The door of an outdoor electrical cabinet is a flat steel sheet, 1.5 mm thick, 411 mm wide and 618 mm high. Two hinges hold one edge and a single lock holds the other near mid-height. A sponge seal runs round the door and pushes back with 40 N per metre. Its squeeze is only 1.2 mm, so the corners must not bow away.

Add upright reinforcement to the inside, welded on, in two places. From the middle of the opening these lie 95 mm toward the lock and 135 mm toward the hinges. The opening is 572 mm high and the piece must pass into it. Behind the door skin there is 23 mm before the battery.

About 20 N of seal force acts at the upper free corner, 317 mm above the lock. Damp air, light duty. 160 a year.

What counts here is stiffness along the height. The bare skin has a second moment of only 411 × 1.5³ / 12 = 116 mm⁴. With 20 N at 317 mm it would bow 8.7 mm, and the seal would open.

An angle folded from the door's own gauge, 1.5 mm DC01, with 15 mm legs has about 910 mm⁴. The same load on one angle alone moves the corner 1.1 mm, just under the seal's squeeze. That is the figure to count on: the second angle stands 230 mm nearer the hinges and takes little of a load at the free corner.

One leg lies flat on the skin for spot or short welds; the other stands inward. At 15 mm deep it keeps 8 mm away from the battery.

The length is 540 mm, so each end clears the opening's edge by 16 mm when the door shuts. It is a plain strip with one bend of 1.5 mm inside radius and no holes, so the same piece serves both places.

The part in FreeCAD (millimetres):

```python
"""Door stiffener. The flat leg lies on the skin at z = 0 and points toward the lock along +x.

The line x = 0, where the bend begins, goes on each of the brief's two places; y = 0 is the opening's mid-height."""

import math

import FreeCAD as App
import Part
from FreeCAD import Vector

CAB_T = 1.5
STIFFENER = 15
STIFFENER_L = 540


def point(x, z):
    """A point of the profile, on the stiffener's low end."""
    return Vector(x, -STIFFENER_L / 2, z)


def bend(start, end, radius):
    """A quarter arc of the bend, around the hinge at x = 0, z = CAB_BEND."""
    middle = point(-radius * math.sqrt(0.5), CAB_BEND - radius * math.sqrt(0.5))
    return Part.Arc(start, middle, end).toShape()


CAB_BEND = 2 * CAB_T

flat = STIFFENER - CAB_BEND

outer_flat = point(0, 0)
inner_flat = point(0, CAB_T)
inner_flange = point(CAB_T - CAB_BEND, CAB_BEND)
outer_flange = point(-CAB_BEND, CAB_BEND)

profile = Part.Wire([
    *Part.makePolygon([outer_flat, point(flat, 0), point(flat, CAB_T), inner_flat]).Edges,
    bend(inner_flat, inner_flange, CAB_BEND - CAB_T),
    *Part.makePolygon([
        inner_flange,
        point(CAB_T - CAB_BEND, STIFFENER),
        point(-CAB_BEND, STIFFENER),
        outer_flange,
    ]).Edges,
    bend(outer_flange, outer_flat, CAB_BEND),
])

result = Part.Face(profile).extrude(Vector(0, STIFFENER_L, 0))
Part.show(result)
```
